- One half of the housing of a toy's leg drive; two per toy, 200,000 a year.
- Datum: output axis at the lid's joint. Seen from the lid, x points right, y up, z away. Sizes in mm.
- Output shaft: bush Ø6.8 turns in the wall. Output gear: pitch radius 10, up to 0.3 N m.
- Two gears turn on Ø2 pins, at (12.3, -2.1) and (20, -8.5). Their faces on this side lie at z = 1.5; the pins, 22 long, end at z = 9.8, and their other ends stand 2 deep in bores of the lid.
- Motor 20 x 15 x 25, lying along x at y = -18.5, z = 0; front face x = 10.7, nose Ø6, tail Ø10.
- Body: in one of the two places, a socket for a Ø4 peg at (19.6, -4.2), reaching z = 15.7, takes the torque.
- A ball of radius 22 swings past at (-33.3, 9.1).
- Circuit board, in the other place: underside at z = 16.5, screws at (-9, -17) and (13, 5).
- Greased inside; kept dry.

At 0.3 N m the output gear's teeth push with 0.3 / 0.010 = 30 N, so the pins must stand firmly and at the right distance. I part the housing across the shafts, through the motor's axis. Motor, pins and gears then all drop in from one side, and this half sets the pins' places.

It is an ABS moulding, 12 mm deep, with 1.8 mm walls and 0.7° of draft. Each pin is pressed 3 mm into a bore 0.03 mm under its size. The boss round it ends at z = 1.6, so the gear floats just above it. Ribs cradle the motor. Three posts reach across the joint to the lid's wall and take its screws.

The back is hollowed to a radius of 22.2, which leaves the ball 0.2 mm and thins the wall there to 1.1 mm. Two bosses and five rests carry the board. Where there is no board they do no harm, and one mould serves both places.

The part in CadQuery (millimetres):

```python
"""Gearbox case. It is drawn with the brief's z, away from the lid, and mirrored at the end: in the result z points toward the lid, and the brief's z = 12 lies at -12."""

import math
import cadquery as cq

HIP, SHOULDER = (-38, 88), (34.5, 86)
RIB_DRAFT = 0.6
BOSS_D = 4.8
PILOT_D = 1.8
WAIST_R = 22
MODULE = 0.5
PINION = 10
PIN_D = 2
PIN_PRESS = 0.03
WORM_TEETH, MIDDLE_TEETH, OUTPUT_TEETH = 30, 30, 40
WORM_WHEEL_AT = (20, -8.5)
MOTOR_FACE = 10.7
WORM_R = 2.5
CASE = [(-13.4, -25, 3.2), (15.5, -24.4, 3.8), (21, -20.2, 4), (20, -8.5, 10.3), (23.6, 2, 3.8), (0, 0, 12.7), (-12.8, -7, 3.8)]
CASE_HALF, CASE_WALL, CASE_SCREWS = 12, 1.8, [(15.5, -24.4), (23.6, 2), (-12.6, -7)]
CASE_PIN_Z = -9.8
GEAR_SEAT = -1.6
CASE_TILT, CASE_PEG = 12, (20, 4, 15.7)  # its lean in the place beside the ball; the torque peg's distance from the output axis, its diameter and reach
CASE_DRAFT, BALL_PLAY = 0.7, 0.2  # the case's draft; its back is hollowed to lie so far off the ball
BUSH_D = 6.8
BOARD_Z = 16.5
BOARD_SCREWS = [(-9, -17), (13, 5)]
BOARD_RESTS = [(-7.5, 5), (4, -16.5), (-12, -2), (12, -10), (3, 9)]


def polar(r, angle, about=(0, 0)):
    return (about[0] + r * math.cos(math.radians(angle)), about[1] + r * math.sin(math.radians(angle)))


def heading(a, b):
    return math.degrees(math.atan2(b[1] - a[1], b[0] - a[0]))


def slope(angle):
    return math.tan(math.radians(angle))


def between(a, to_a, b, to_b):
    """The point so far from a and from b, to the left of the way from a to b."""
    span = math.dist(a, b)
    return polar(to_a, heading(a, b) + math.degrees(math.acos((to_a**2 + span**2 - to_b**2) / (2 * to_a * span))), a)


def outline(circles, inset=0):
    """The profile within a band that is laid anticlockwise round the circles."""
    pairs = list(zip(circles, [*circles[1:], circles[0]]))
    normals = [heading(a, b) - math.degrees(math.acos((a[2] - b[2]) / math.dist(a[:2], b[:2]))) for a, b in pairs]
    profile = cq.Workplane("XY").moveTo(*polar(circles[0][2] - inset, normals[-1], circles[0]))
    for (a, b), before, after in zip(pairs, [normals[-1], *normals], normals):
        sweep = (after - before) % 360
        profile = (
            profile
            .threePointArc(polar(a[2] - inset, before + sweep / 2, a), polar(a[2] - inset, after, a))
            .lineTo(*polar(b[2] - inset, after, b))
        )
    return profile.close()


def slab(circles, top, edge, inset=0, draft=CASE_DRAFT):
    """A drafted body on an outline, its top edge rounded; with inset, the same body so far under its skin."""
    return outline(circles, inset).extrude(top - inset, taper=draft).faces(">Z").edges().fillet(edge - inset)


def rod(at, d, z0, z1, draft=0):
    """Round, of diameter d at z0; draft widens it toward z1."""
    start, way, length = cq.Vector(*at, z0), cq.Vector(0, 0, z1 - z0), abs(z1 - z0)
    if draft:
        return cq.Solid.makeCone(d / 2, d / 2 + length * slope(draft), length, start, way)
    return cq.Solid.makeCylinder(d / 2, length, start, way)


def rib(x0, x1, y0, y1, tip, root):
    """Of the given size at its tip, drawn from the wider root."""
    height = root - tip
    grow = 2 * height * slope(RIB_DRAFT)
    plane = cq.Plane(origin=((x0 + x1) / 2, (y0 + y1) / 2, root), xDir=(1, 0, 0), normal=(0, 0, -1))
    return cq.Workplane(plane).rect(x1 - x0 + grow, y1 - y0 + grow).extrude(height, taper=RIB_DRAFT)


def lying(d, x0, x1, y=0, z=0):
    """A cylinder along x."""
    return cq.Workplane("YZ", origin=(x0, y, z)).circle(d / 2).extrude(x1 - x0)


def boss(at, tip, root):
    return rod(at, BOSS_D, tip, root, RIB_DRAFT)


def pilot(at, mouth, floor):
    return rod(at, PILOT_D + 0.04, mouth, floor, -0.52)


WAIST_Z = HIP[1] - SHOULDER[1]


def centres(teeth):
    return (teeth + PINION) * MODULE / 2


CASE_ROOM = CASE_HALF - CASE_WALL
MIDDLE_AT = between((0, 0), centres(OUTPUT_TEETH), WORM_WHEEL_AT, centres(MIDDLE_TEETH))
MOTOR_Y = WORM_WHEEL_AT[1] - WORM_TEETH * MODULE / 2 - WORM_R


def case_skin(inset=0):
    return slab(CASE, CASE_HALF, 2.6, inset)


def motor_tail():
    return lying(10.3, -20, -14, MOTOR_Y)


def ball_room():
    """Where the ball swings past, in the place without the board."""
    centre = polar(-SHOULDER[0], -CASE_TILT, polar(WAIST_Z, 90 - CASE_TILT))
    return rod(centre, 2 * (WAIST_R + BALL_PLAY), 0, CASE_HALF, CASE_DRAFT)


def case_half():
    """The cradle fits a 130 motor: 20 x 15 x 25, with a 6 mm nose and a 10 mm tail."""
    room = (
        case_skin(CASE_WALL)
        .cut(rib(MOTOR_FACE + 0.2, MOTOR_FACE + 1.3, -30, MOTOR_Y + 6, 0, 12))
        .cut(rib(-20, -7.5, MOTOR_Y + 7.75, MOTOR_Y + 8.85, 0, 12))
    )
    case = case_skin().cut(room).cut(ball_room())
    case = case.union(rod(polar(CASE_PEG[0], -CASE_TILT), CASE_PEG[1], CASE_PEG[2], CASE_HALF - 1, RIB_DRAFT))

    for at in CASE_SCREWS:
        case = case.union(rod(at, BOSS_D - 0.2, -CASE_ROOM, CASE_ROOM + 0.5, RIB_DRAFT))
    for at in CASE_SCREWS:
        case = case.cut(pilot(at, -CASE_ROOM, 9))

    for at in (MIDDLE_AT, WORM_WHEEL_AT):
        case = case.union(rod(at, 4.3, -GEAR_SEAT, CASE_ROOM + 0.5, RIB_DRAFT))
    for at in (MIDDLE_AT, WORM_WHEEL_AT):
        case = case.cut(rod(at, PIN_D - PIN_PRESS, 6.8, -CASE_PIN_Z)).cut(rod(at, PIN_D + 0.05, 6.8, 1, 0.55))

    for at in BOARD_SCREWS:
        case = case.union(boss(at, BOARD_Z, CASE_HALF - 1))
    for at in BOARD_RESTS:
        case = case.union(rod(at, 2, BOARD_Z, CASE_HALF - 1, RIB_DRAFT))
    for at in BOARD_SCREWS:
        case = case.cut(pilot(at, BOARD_Z, CASE_ROOM + 0.95))

    return (
        case
        .cut(rod((0, 0), BUSH_D + 0.2, 9, 13))
        .cut(lying(6.2, MOTOR_FACE, MOTOR_FACE + 2, MOTOR_Y))
        .cut(motor_tail())
    )


part = case_half()

result = part.mirror("XY")
```
